A lift's carriage needs something to break the beams of its slot sensors. Heights are from the carriage's side face, distances from the line of its fixing screws.

- Fixing: two M2.5 threads, 18 apart along the travel. Position must be adjustable by 2.5 mm either way.
- A cover sheet lies at height 3 to 4.5 and ends at distance 4.5. The part goes under it, screw heads (1.4 high) included, and comes up beyond its edge.
- Sensor slot: height 3.8 to 8.8, open from distance 12.75, closed at 23.25. Don't touch it.
- Two beams are 36.4 apart along the travel, and the carriage must have 30 mm between trips.
- One is used on each side of the carriage, so 600 a year. Dry air, no load.

The width of the tongue sets the travel: 36.4 between beams less 30 between trips leaves 6.4 mm, cut by laser so that it repeats.

The foot is 30 × 8 with two slots, 2.9 wide and 5 mm of travel, for adjustment. In 1 mm sheet, foot and screw head come to 2.4, under the cover at 3. The leg rises at 6 to 7 from the screw line, 1.5 past the cover's edge. It then bends outward, and the tongue runs at a height of 6.8 to 7.8, so it clears the slot's walls by 3 and 1 mm. Its tip at 21.5 stops 1.75 short of the slot's end.

Two bends with 1 mm inside radius make the whole shape. I use 304: it is stiff enough at 1 mm to keep its place if a sleeve brushes it, and it needs no paint that could flake.

The part in CadQuery (millimetres):

```python
"""Flag. Origin: under the foot, midway between its slots."""

import cadquery as cq

CLEAR = {2.5: 2.9, 3: 3.4, 4: 4.5}
FLAG_W = 6.4
FLAG_T = 1
FLAG_R = 1
FLAG_RISE = 6.8
FLAG_LEG_Y = 13.5
FLAG_TIP = 29
FLAG_SCREW_Y = 7.5
FLAG_PITCH = 18
FLAG_TRAVEL = 5
FLAG_FOOT_L = 30
FLAG_FOOT_W = 8

leg, tip = FLAG_LEG_Y - FLAG_SCREW_Y, FLAG_TIP - FLAG_SCREW_Y
side = (
    cq.Workplane("YZ")
    .moveTo(0, 0)
    .lineTo(leg - FLAG_R, 0)
    .tangentArcPoint((leg + FLAG_T, FLAG_T + FLAG_R), relative=False)
    .lineTo(leg + FLAG_T, FLAG_RISE - FLAG_R)
    .tangentArcPoint((leg + FLAG_T + FLAG_R, FLAG_RISE), relative=False)
    .lineTo(tip, FLAG_RISE)
    .lineTo(tip, FLAG_RISE + FLAG_T)
    .lineTo(leg + FLAG_T + FLAG_R, FLAG_RISE + FLAG_T)
    .tangentArcPoint((leg, FLAG_RISE - FLAG_R), relative=False)
    .lineTo(leg, FLAG_T + FLAG_R)
    .tangentArcPoint((leg - FLAG_R, FLAG_T), relative=False)
    .lineTo(0, FLAG_T)
    .close()
    .extrude(FLAG_W / 2, both=True)
)
foot = (
    cq.Workplane("XY")
    .rect(FLAG_FOOT_L, FLAG_FOOT_W)
    .extrude(FLAG_T)
    .edges("|Z")
    .fillet(FLAG_R)
    .faces(">Z")
    .workplane(origin=(0, 0, FLAG_T))
    .pushPoints([(-FLAG_PITCH / 2, 0), (FLAG_PITCH / 2, 0)])
    .slot2D(FLAG_TRAVEL + CLEAR[2.5], CLEAR[2.5])
    .cutThruAll()
)

result = foot.union(side)
```
